A spraying drone lands on the four ends of its two skids, and each end needs a soft, closed foot. The skid is an 18 mm tube with a plain sawn end. Fittings 25 mm across sit on the same tube, the nearest 155 mm from its end, and must stay off level ground; the tube's axis may ride up to 20 mm high. A hard landing puts 635 N on each foot. Mud, sun, spray chemicals and hose water are normal, and crews replace worn feet in the field without tools or glue. Supply 12,000 a year.

A push-on rubber boot meets all of this in one piece. EPDM bears sun, water and most farm chemicals, and is pressed round a mandrel that forms the bore.

The bore is 17.4 mm, so the rubber is stretched by 0.6 mm and grips the tube over 63 mm of length. That keeps the foot on without glue, and it can still be pulled off by hand.

The outside is 30 mm across for the first 44 mm. This puts 6 mm of rubber under the tube and holds the 25 mm fittings 2.5 mm clear of level ground. From there it tapers to 22 mm, so stubble slides past. A 5 mm floor closes the tube's end against mud and takes knocks. A shallow groove runs round it 14 mm from the end.

The part in build123d (millimetres):

```python
"""Foot."""

from build123d import *

LEG_D = 18.0
FOOT_D, FOOT_L, FOOT_FULL, FOOT_NECK_D, FOOT_FLOOR, FOOT_GRIP, FOOT_GROOVE = 30.0, 68.0, 44.0, 22.0, 5.0, 0.6, 14.0


def turned(profile, axis=Axis.Z):
    """Revolves (radius, height) corners about Z or X."""
    corners = [(r, 0, h) if axis == Axis.Z else (h, 0, r) for r, h in profile]
    return Solid.revolve(Face(Wire.make_polygon(corners)), 360, axis)


r, bore = FOOT_D / 2, (LEG_D - FOOT_GRIP) / 2
with BuildPart() as foot:
    add(turned([(0, 0), (r - 2.5, 0), (r, 3), (r, FOOT_GROOVE - 1.5), (r - 1, FOOT_GROOVE - 0.8), (r - 1, FOOT_GROOVE + 0.8), (r, FOOT_GROOVE + 1.5), (r, FOOT_FULL), (r - 1.5, FOOT_FULL + 1),
                (FOOT_NECK_D / 2, FOOT_L), (bore + 0.8, FOOT_L), (bore, FOOT_L - 1.5), (bore, FOOT_FLOOR), (0, FOOT_FLOOR)]))

result = foot.part
```
